Joins a robot's shoulder drive, inside the torso, to the arm's first bracket outside it.
- Datum: the drive's output face, distances outward along its axis, in mm.
- Output: a 50 mm flange, six M4 threads on a 39 circle, and a 5 mm dowel on the same circle midway between two of them.
- Bracket: flat face at 13.5, with a 28.5 bore and the same screw and dowel pattern.
- The fixed mounting plate lies at −1.5. Frame edges beside it reach out to 1.5, as near as 38 from the axis.
- The torso cover has a 100 mm opening here, which should look closed.
- A 4 mm cable passes along the axis.
- Torque 52 N m, peak 107; turns ±170°. 100 a year.

All the interfaces are concentric, so this is a turned part, and 6061 is strong enough because the screws clamp it flat between two faces.

A recess 1 mm deep centres it on the 50 mm flange, and a 3 mm spigot on the other side centres the bracket. The dowel runs right through the ring into the bracket. If it alone took the peak, it would carry 107 / 0.0195 = 5,490 N, or 280 MPa over its 19.6 mm². That is near the limit of an unhardened ISO 2338 pin, so the screws' grip has to share the load. The ring's reamed hole keeps it from bending.

The outside has two diameters. Up to 4 mm it is only 58, so that it turns inside the frame's edges. From there it widens to 96 and passes 2.5 mm in front of them. That disc fills the torso's opening with a 2 mm gap all round. A 20 mm bore leaves the cable loose.

The part in CadQuery (millimetres):

```python
"""Shoulder ring. Spans from the pitch joint's output to the shoulder bracket, and closes the torso's opening.
The output's dowel runs through it into the bracket. Alone it would have 280 MPa at the peak 107 N m, near its limit, so the screws' grip has to share the load."""

import math
import cadquery as cq

PLAY = 0.04  # on the diameter, at pilots and bonded seats
TIGHT = 0.02
LEAD_IN = 0.4
CLEARANCE = {2: 2.4, 2.5: 2.9, 3: 3.4, 4: 4.5, 5: 5.5, 6: 6.6, 8: 9, 10: 11}  # ISO 273
CAP_HEAD = {2: 3.8, 2.5: 4.5, 3: 5.5, 4: 7, 5: 8.5, 6: 10, 8: 13, 10: 16}  # ISO 4762
SHOULDER_X = 232
SHOULDER_RING_D = 96
SEAT_X = 160
SHOULDER_FLANGE_X = (-58.5, -48)


def polar(radius, angle):
    return radius * math.cos(math.radians(angle)), radius * math.sin(math.radians(angle))


count = 6
flange, out_pcd, out_screw, dowel = 50, 39, 4, 5
way = 2 * int(out_pcd / 2 - CAP_HEAD[out_screw] / 2 - 2) + 0.5
clock = polar(out_pcd / 2, 180 / count)

RECESS = 1
SHOULDER_RING_T = SHOULDER_FLANGE_X[0] + SHOULDER_X - SEAT_X

top = SHOULDER_RING_T
pilot_r = (flange + PLAY) / 2
spigot_r = (way - PLAY) / 2
ring_r = SHOULDER_RING_D / 2

# Half section: radius, z
profile = [
    (10, 0),
    (pilot_r, 0),
    (pilot_r, -RECESS),
    (29 - LEAD_IN, -RECESS),
    (29, -RECESS + LEAD_IN),
    (29, 4),
    (ring_r - 0.5, 4),
    (ring_r, 4.5),
    (ring_r, top - 3),
    (ring_r - 3, top),
    (spigot_r, top),
    (spigot_r, top + 3 - LEAD_IN),
    (spigot_r - LEAD_IN, top + 3),
    (11, top + 3),
    (10, top + 2),
]
ring = cq.Workplane("XZ").polyline(profile).close().revolve(360, (0, 0, 0), (0, 1, 0))

screw_holes = (
    cq.Workplane("XY")
    .polarArray(out_pcd / 2, 0, 360, count)
    .circle(CLEARANCE[out_screw] / 2)
    .extrude(top)
)
dowel_hole = cq.Workplane("XY").center(*clock).circle((dowel + TIGHT) / 2).extrude(top)

result = ring.cut(screw_holes).cut(dowel_hole)
```
